Behind each driven wheel of the toy robot there's an open space, between the wheel and the leg, where a finger could get in. Close it with a fixed piece that looks like part of the ankle.

Datum: the wheel's axle, with z from the seat on the leg toward the wheel and y up. The seat is flat and round, 66.4 mm across. The wheel's rim is 66 mm across, and its back lies at z 10.6. Under the robot's weight the rim leans by about 0.6 mm, and it must never rub. The wheel's hub, up to 9.4 mm across, turns in the middle. The seat has two blind holes at x ±24, y -3: 3.1 mm at the mouth, 3.0 mm at the bottom and 4.7 mm deep.

The piece has to resist a 40 N pull. 100,000 a year, for both legs.

The depth is what matters here. The drum is 9.4 mm deep, which leaves 1.2 mm to the wheel's rim: twice the lean under load, and far too narrow for a finger.

It is a shallow cup in ABS, open toward the wheel, 66 mm across at the rim, so it looks like a continuation of the wheel. Wall and floor are both 1.3 mm. The sides taper by 0.6° toward the floor so that the piece leaves the mould, which parts at the open rim.

The floor has a 40 mm opening, well clear of the turning hub. What remains is a ring wide enough for the two pegs. They are crossed ribs, crushed by 0.1 mm at each end. An estimated 50 N each is enough for the 40 N pull. The pegs sit symmetrically about the upright, so the same drum fits left and right.

The model, in FreeCAD:

```python
"""Drum. The fixed drum at the ankle, open toward the wheel."""

import math
import FreeCAD as App
import Part
from FreeCAD import Vector


def pair(x, y):
    return [(x, y), (-x, y)]


TRIM = 1.3
SLIGHT = 0.6
PEG_D = 3
PEG_LENGTH = 4.5
PEG_RIB = 1
CRUSH = 0.1
DRUM_D, DRUM_SEAT, DRUM_OPENING, DRUM_PEGS = 66, 18, 40, pair(24, -3)
WHEEL_BACK = 29.6
RIM_LIP, DRUM_GAP = 1, 1.2  # the tread lies in a groove between the wheel's flange and a lip, which clears the drum when the loaded wheel leans on its shaft
DRUM_DEPTH = WHEEL_BACK - RIM_LIP - DRUM_GAP - DRUM_SEAT

Z = Vector(0, 0, 1)


def post(d, tip, root, draft):
    """A round boss or hole: d across at z = tip, wider toward z = root above it."""
    height = root - tip
    return Part.makeCone(d / 2, d / 2 + height * math.tan(math.radians(draft)), height, Vector(0, 0, tip))


def hole(d, mouth, end):
    """A cored hole, d across at its mouth."""
    return post(d - 2 * (mouth - end) * math.tan(math.radians(SLIGHT)), end, mouth, SLIGHT)


def rib():
    """A rib along x with round ends, wider toward the floor."""
    reach = (PEG_D + 2 * CRUSH - PEG_RIB) / 2
    tip = PEG_RIB / 2
    root = tip + PEG_LENGTH * math.tan(math.radians(SLIGHT))
    profile = Part.makePolygon([
        Vector(-reach, -tip, -PEG_LENGTH),
        Vector(-reach, tip, -PEG_LENGTH),
        Vector(-reach, root, 0),
        Vector(-reach, -root, 0),
        Vector(-reach, -tip, -PEG_LENGTH),
    ])
    middle = Part.Face(profile).extrude(Vector(2 * reach, 0, 0))
    ends = []
    for x, turn in ((reach, -90), (-reach, 90)):
        end = Part.makeCone(tip, root, PEG_LENGTH, Vector(0, 0, 0), Z, 180)
        end.Placement = App.Placement(Vector(x, 0, -PEG_LENGTH), App.Rotation(Z, turn))
        ends.append(end)
    return middle.multiFuse(ends).removeSplitter()


def peg():
    """Two crossed ribs with a lead-in of 25 degrees. They end at the underside of the floor."""
    ribs = rib().fuse(rib().rotated(Vector(0, 0, 0), Z, 90)).removeSplitter()
    # the seam of the lead-in falls between the ribs
    lead_in = post(PEG_D - 0.8, -PEG_LENGTH, 0.1, 25).rotated(Vector(0, 0, 0), Z, 45)
    return ribs.common(lead_in)


def pegs(spots):
    return [peg().translated(Vector(x, y, 0)) for x, y in spots]


drum = hole(DRUM_D, DRUM_DEPTH, 0)
drum = drum.cut(hole(DRUM_D - 2 * TRIM, DRUM_DEPTH, TRIM))
drum = drum.cut(Part.makeCylinder(DRUM_OPENING / 2, DRUM_DEPTH))

result = drum.multiFuse(pegs(DRUM_PEGS)).removeSplitter()
Part.show(result)
```
